This cross wall separates the battery bay or the electrics bay of a small tracked vehicle from a drive bay and ties the hull's side walls together; 600 are needed a year. Measured from the hull's centre line and the floor's upper face, the walls' inner faces stand at ±123 mm, rails lie 119 mm up, and a 1.5 mm doubler already lines each wall from 21.5 to 61.5 mm up when the part is lowered in. Two cable grommets for 20 mm holes sit 108 mm to one side, 39.5 and 67.5 mm up, and track pull puts 55 N m into a wall, which this part and an end frame 103 mm away resist as a push and pull across the hull.

The couple is 55,000 / 103 = 534 N in the plane of the sheet, so a flat plate does the job. I cut it by laser from 1.5 mm S235, which welds to the hull and needs no bends.

The plate is 245.5 mm wide at the top and 242.5 mm below a step 62 mm up. The narrower part goes between the doublers on the way down. The gaps they drop into are 246 and 243 mm; a plate of those widths would have no play and could jam, so each side stands back 0.25 mm, which the welds bridge. Its lower corners are cut off by 3 mm.

Two windows of 86 x 92 mm take out about 0.18 kg and leave a 12 mm rib in the middle. The strips above and below them are 13 and 12.5 mm high, so the direct stress is 534 / (25.5 x 1.5) = 14 MPa. Under a push, buckling comes first. The lower strip is welded to the floor; the upper one takes 534 x 13 / 25.5 = 272 N over a free length of 184 mm. With its ends held by the welded margins, its effective length is 0.65 x 184 = 120 mm, and it buckles at π² x 210,000 x 3.66 / 120² = 527 N, about twice its load. Corners of 12 mm radius ease the load round the windows. The two grommet holes fit in the broad margin beside one window.

The model, in FreeCAD:

```python
"""End bulkhead, drawn flat: x runs across the hull from its centre line, y is the height, and the floor's upper face lies at y = 69.5."""

import FreeCAD as App
import Part
from FreeCAD import Vector

SHEET = 1.5  # body sheet
SEAM = 0.5
PLAY = 0.25  # on each side, to lower the plate between walls and doublers
CLEAR = {3: 3.4, 4: 4.5, 5: 5.5, 6: 6.6}
SIDES = (1, -1)
HULL_Y = 126
HULL_TOP = 190
FLOOR_Z = 68
TUB_Y, TUB_TOP = HULL_Y - SHEET, HULL_TOP - 2 * SHEET
TUB_IN = TUB_Y - SHEET
LANE_Y, MOTOR_LANE_Z, SIGNAL_LANE_Z, LANE_HOLE = 108, 109, 137, 20  # cable lanes beside the packs
DOUBLER_TOP = 131
WINDOW_Y, WINDOW_LOW, WINDOW_TOP, WINDOW_UNDER_SOCKETS = (6, 92), 82, 174, 161  # in the bulkheads
STAY_Y = -109
STAY_Z = 170
STAY_HOLE = 4
SOCKET_Z = 177
SOCKET_WINDOW = (104, 13)
SOCKET_SCREW_Y = 57


def hole(x, y, diameter):
    """A round cutter through the sheet."""
    return Part.makeCylinder(diameter / 2, SHEET, Vector(x, y, 0))


def window(x, y, width, height, radius):
    """A cutter with rounded corners through the sheet, centred on x, y."""
    box = Part.makeBox(width, height, SHEET, Vector(x - width / 2, y - height / 2, 0))
    corners = [e for e in box.Edges if e.BoundBox.ZLength > SHEET / 2]
    return box.makeFillet(radius, corners)


sockets = False

# To weld between the hull's side walls; its sides step in for the doublers
low, wide, narrow, step_z = FLOOR_Z + SHEET, TUB_IN - PLAY, TUB_IN - SHEET - PLAY, DOUBLER_TOP + SEAM
top = WINDOW_UNDER_SOCKETS if sockets else WINDOW_TOP
half = [(narrow - 3, low), (narrow, low + 3), (narrow, step_z), (wide, step_z), (wide, TUB_TOP - 3), (wide - 3, TUB_TOP)]
points = [Vector(y, z, 0) for y, z in half + [(-y, z) for y, z in half[::-1]]]
wall = Part.Face(Part.makePolygon(points + points[:1])).extrude(Vector(0, 0, SHEET))

cutters = [hole(LANE_Y, z, LANE_HOLE) for z in (MOTOR_LANE_Z, SIGNAL_LANE_Z)]
for k in SIDES:
    cutters.append(window(k * sum(WINDOW_Y) / 2, (WINDOW_LOW + top) / 2, WINDOW_Y[1] - WINDOW_Y[0], top - WINDOW_LOW, 12))
if sockets:
    cutters.append(hole(STAY_Y, STAY_Z, STAY_HOLE))
    cutters.append(window(0, SOCKET_Z, *SOCKET_WINDOW, 1))
    cutters += [hole(k * SOCKET_SCREW_Y, SOCKET_Z, CLEAR[3]) for k in SIDES]

result = wall.cut(cutters)
Part.show(result)
```
